When a robot carries a plastic tray by its end rims, something must stop the tray lengthwise and keep the rim from jumping off the fingers below. Three such pieces share each end. Datum: the table, and an upright plane u = 0, with u outward.

- The tray's end stands at u = 4 and its rim reaches in to u = -26. The rim's top is 24 mm above the table but may stand 3 mm higher. Lengthwise play: 1 mm.
- The piece hangs from a block whose underside is 38 mm above the table, 32 mm wide and out to u = 24. Two M5 threads at u = 15, 8 mm either side of the middle.
- A finger swings past, 17.5 mm from the middle on one side.
- Load: up to 160 N outwards from the rim, on one seat at worst.
- It must clear the table.
- 72 a year.

Two faces do the work, so the part is a step: an upright face at u = 5, 1 mm from the tray's end, and a ledge above the rim. The ledge lies 27.5 mm above the table, so a rim standing 3 mm high still passes. It reaches in to u = -20, over most of the rim. Its tip rises a further 3 mm at 20°, to lead in a rim that stands higher still.

Acetal slides on the tray without marking it. I mill the outline from plate and cut the step's corner square, so that the rim can come right up to the face.

It is 32 mm wide, like the block, and leaves the finger 1.5 mm. The foot ends 8 mm above the table. Two M5 screws go up from below, their heads sunk 10 mm. A 160 N push at the rim acts about 15 mm below the joint and puts roughly 280 N on the pair, which they hold easily.

CAD program (FreeCAD, mm):

```python
"""Rim seat. Its upright face centres the tray along the frame; its ledge keeps the rim from jumping off the finger."""

import math
import FreeCAD as App
import Part
from FreeCAD import Vector

UP = Vector(0, 0, 1)
BOTH = (-1, 1)
CLEARANCE = {4: 4.5, 5: 5.5, 6: 6.6, 8: 9, 10: 11, 12: 12.5, 16: 17.5}
COUNTERBORE = {4: 8, 5: 10, 6: 11, 8: 14}
LEFT_JAW_X = -682
RIGHT_JAW_X = 660
LEFT_CLOSING = 40
RIGHT_CLOSING = 50
BEAM_U = 22
BEARING_W = 32
BEARING_BOTTOM = 38
BEARING_LEDGE = 2
BEARING_SCREW_Y = 8
SEAT_IN, SEAT_BOTTOM, SEAT_SCREW_U, SEAT_LEAD, SEAT_LEAD_ANGLE = -20, 8, 15, 3, 20
TRAY_LENGTH = 1260
TRAY_H = 24
RIM_OVER = 3.5
END_GAP = 1
TRAY_X = (LEFT_JAW_X + LEFT_CLOSING + RIGHT_JAW_X - RIGHT_CLOSING) / 2
RIM_U = TRAY_X + TRAY_LENGTH / 2 - (RIGHT_JAW_X - RIGHT_CLOSING)
SEAT_FACE, LEDGE_Z = RIM_U + END_GAP, TRAY_H + RIM_OVER


def clear(size, at, along, depth, seat):
    """A clearance hole through `depth` for a screw of that size, counterbored `seat` deep."""
    hole = Part.makeCylinder(CLEARANCE[size] / 2, depth, at, along)
    head = Part.makeCylinder(COUNTERBORE[size] / 2, seat, at, along)
    return hole.fuse(head).removeSplitter()


BEARING_OUT = BEAM_U + BEARING_LEDGE
SEAT_HOLES = [clear(5, Vector(SEAT_SCREW_U, s * BEARING_SCREW_Y, SEAT_BOTTOM), UP, BEARING_BOTTOM - SEAT_BOTTOM, 10) for s in BOTH]


def seat_outline():
    lead_end = SEAT_IN + SEAT_LEAD / math.tan(math.radians(SEAT_LEAD_ANGLE))
    return [(SEAT_FACE, SEAT_BOTTOM), (BEARING_OUT, SEAT_BOTTOM), (BEARING_OUT, BEARING_BOTTOM), (SEAT_IN, BEARING_BOTTOM), (SEAT_IN, LEDGE_Z + SEAT_LEAD), (lead_end, LEDGE_Z), (SEAT_FACE, LEDGE_Z)]


points = [Vector(x, -BEARING_W / 2, z) for x, z in seat_outline()]
profile = Part.Face(Part.makePolygon(points + points[:1]))
seat = profile.extrude(Vector(0, BEARING_W, 0))
for hole in SEAT_HOLES:
    seat = seat.cut(hole)

result = seat.removeSplitter()
Part.show(result)
```
